- Left side of the bracket that joins a folding steering tiller to its kingpin.
- Datum: y = 0 on the kingpin axis, forward positive; z = 0 on top of the steering foot. The inner face is 31 mm left of the middle.
- The foot supports it from y = -56 to 20.
- Tiller hinge: 20 mm pin at (-145, 181).
- Two 16 mm stop pins end the tiller's swing, at (-117, 209) and (-102, 192).
- Gas spring foot: M8 screw at (-77, 13), 700 N.
- A cable clip lies on the outside at (-70, 93), with two M4 screws 22 mm apart on a line rising 50° forward.
- Load: 200 N sideways at the grips, 520 mm above the hinge.
- Used outdoors. Annual need: 150.

Everything here lies in one plane, so a flat plate does the job: 10 mm S355, laser cut and welded upright on the foot. The hinge hole is reamed afterwards in line with the opposite side, so that the pin runs free.

The sideways pull gives 200 × 0.52 m = 104 N·m at the hinge. Shared with the other side, 72 mm away between plate centres, that is 1.4 kN up or down in this plate. It acts 127 mm behind the middle of the foot's support, and so also bends the plate in its own plane with about 180 N·m. The plate's half of the 200 N, 181 mm above the foot, bends it sideways with 18 N·m. On the 76 × 10 mm that stand on the foot, all three together make about 35 MPa; S355 yields at 355. The 10 mm mainly give the pins bearing length.

The plate leans back from its foot to the hinge. Its lower edge runs from y = -88 to 20. The part behind the foot carries the gas spring's hole, 8.2 mm wide. The top ends 48 mm above the hinge and surrounds both stop-pin holes of 16.2 mm.

Two tapped M4 holes take the clip, so no loose nuts are needed on the inside.

CAD program (CadQuery, mm):

```python
"""Tiller cheek. The left one carries the cable's clip, the right one the position switch.

X here is the brief's y. Y is the height above the floor: the brief's z plus 669. Z = 0 is the left one's outer face.
"""

import cadquery as cq
from math import atan2, cos, degrees, hypot, radians, sin

LUG_T = 10
FOLD_ANGLE = 65
FOOT_Z = 629
FOOT_T = 40
TILLER_PIVOT = (-145, 850)
COLUMN = 40
TILLER_STOP_D = 16
SPRING_FOOT = (-77, 682)
STOP_LEVERS = (28, -34)  # where the column meets its stops, upright and folded
DRIVE_ANGLES = (12, 55)
SWITCH_R = 40
SWITCH_D = 12
CLIP_AT = (-70, 762)
CLIP_ANGLE = 50
CLIP_SCREWS = (-11, 11)


def polar(r, angle, about=(0, 0)):
    return about[0] + r * cos(radians(angle)), about[1] + r * sin(radians(angle))


def turned(point, angle, about=(0, 0)):
    return polar(hypot(*point), degrees(atan2(point[1], point[0])) + angle, about)


def outline(corners, thickness):
    """A plate with (x, y, r) corners; r rounds that corner, 0 leaves it sharp."""
    plate = cq.Workplane("XY").polyline([(x, y) for x, y, r in corners]).close().extrude(thickness)
    for x, y, r in corners:
        if r:
            plate = plate.edges(cq.selectors.NearestToPointSelector((x, y, thickness / 2))).fillet(r)
    return plate


TILLER_STOPS = [turned(((COLUMN + TILLER_STOP_D) / 2, lever), angle, TILLER_PIVOT) for lever, angle in zip(STOP_LEVERS, (0, FOLD_ANGLE))]
SWITCH_AT = polar(SWITCH_R, sum(DRIVE_ANGLES) / 2 - 90, TILLER_PIVOT)
CLIP_SPOTS = [polar(s, CLIP_ANGLE, CLIP_AT) for s in CLIP_SCREWS]
switch = False

top, (y, z) = FOOT_Z + FOOT_T, TILLER_PIVOT
p = (
    outline([(SPRING_FOOT[0] - 11, top, 8), (20, top, 0), (20, top + 35, 20), (y + 52, z + 48, 18), (y - 15, z + 48, 25), (y - 27, z - 12, 30)], LUG_T)
    .faces(">Z")
    .workplane(origin=(0, 0, 0))
    .pushPoints([TILLER_PIVOT])
    .hole(20)
    .pushPoints(TILLER_STOPS)
    .hole(TILLER_STOP_D + 0.2)
    .pushPoints([SPRING_FOOT])
    .hole(8.2)
)
if switch:
    p = p.pushPoints([SWITCH_AT]).hole(SWITCH_D)
else:
    p = p.pushPoints(CLIP_SPOTS).hole(4)

result = p
```
